A pipette's calibration slider has to be visible but out of reach, under a cover that a fingernail can take off and a thumb can press back. The cover sits in a pocket of the finger rest, 1 mm deep, 18.6 mm wide and 11 mm long, whose middle lies 12.5 mm behind the pipette's axis and whose front edge is an 11 mm radius about that axis. Each side wall has a groove 0.3 mm deep and 2.2 mm long, 0.5 mm above the seat and 11.5 mm behind the axis; a nail scoop runs under the rear edge, the slider's top is 0.1 mm below the seat, and the volume wheel above the rest reaches 10.8 mm from the axis. It is wiped with 70% ethanol and steamed at 121 °C, and 40,000 are made a year.

The cover must be clear, survive steam and flex each time it is removed. PSU does all three, moulded with polished faces.

It is a flat plate 1 mm thick, flush with the pocket's top. It has 0.06 mm of play at the edges, and its front follows the pocket's arc, so it lifts out past the wheel.

A stiff plate would not snap into side grooves by itself. An L-shaped slot at each side therefore frees a tongue 1.09 mm wide and 5.9 mm long, with the barb near its free end. The barb has to spring in by 0.3 mm at 4.2 mm from the root, which strains it by 1.5 × 1.09 × 0.3 / 4.2² = 2.8%, below PSU's strain at yield.

The barbs slope on both sides: the lower slope leads them in, and the upper one lets them slide out when a nail lifts the rear edge. The gate lies in a notch 0.44 mm deep in that edge, so its stub can't touch the pocket.

The part in CadQuery (millimetres):

```python
"""Label window."""

import cadquery as cq

GATE_SINK = 0.5
LABEL_Y, LABEL_W, LABEL_L, LABEL_T, LABEL_BEAD_Z = 12.5, 18.6, 11, 1, 0.5


def label_plate(more=0.0):
    return (
        cq.Workplane("XY")
        .center(0, LABEL_Y)
        .rect(LABEL_W + 2 * more, LABEL_L + 2 * more)
        .extrude(LABEL_T)
        .cut(cq.Workplane("XY").circle(11 - more).extrude(LABEL_T))
        .edges("|Z")
        .fillet(0.4)
    )


def label_beads(z, length):
    """A barb on each side of the label window."""
    edge = LABEL_W / 2
    return (
        cq.Workplane("XZ", origin=(0, LABEL_Y - 1, z + LABEL_BEAD_Z))
        .polyline([(edge - 0.2, -LABEL_BEAD_Z), (edge - 0.05, -LABEL_BEAD_Z), (edge + 0.3, 0), (edge - 0.2, 0.4)])
        .close()
        .extrude(length / 2, both=True)
        .mirror("YZ", union=True)
    )


edge = LABEL_W / 2

# slots that put each barb on a tongue
slots = (
    cq.Workplane("XY", origin=(0, LABEL_Y, 0))
    .polyline([(edge, -2.7), (edge, -1.9), (edge - 1.15, -1.9), (edge - 1.15, 4), (edge - 1.95, 4), (edge - 1.95, -2.7)])
    .close()
    .extrude(LABEL_T)
    .mirror("YZ", union=True)
)

# for the gate
gate = (
    cq.Workplane("XY", origin=(5, LABEL_Y + LABEL_L / 2, 0))
    .rect(3, 2 * GATE_SINK)
    .extrude(LABEL_T)
    .edges("|Z")
    .fillet(0.3)
)

label = label_plate(-0.06).cut(slots).union(label_beads(0, 1.6)).cut(gate)

result = label
```
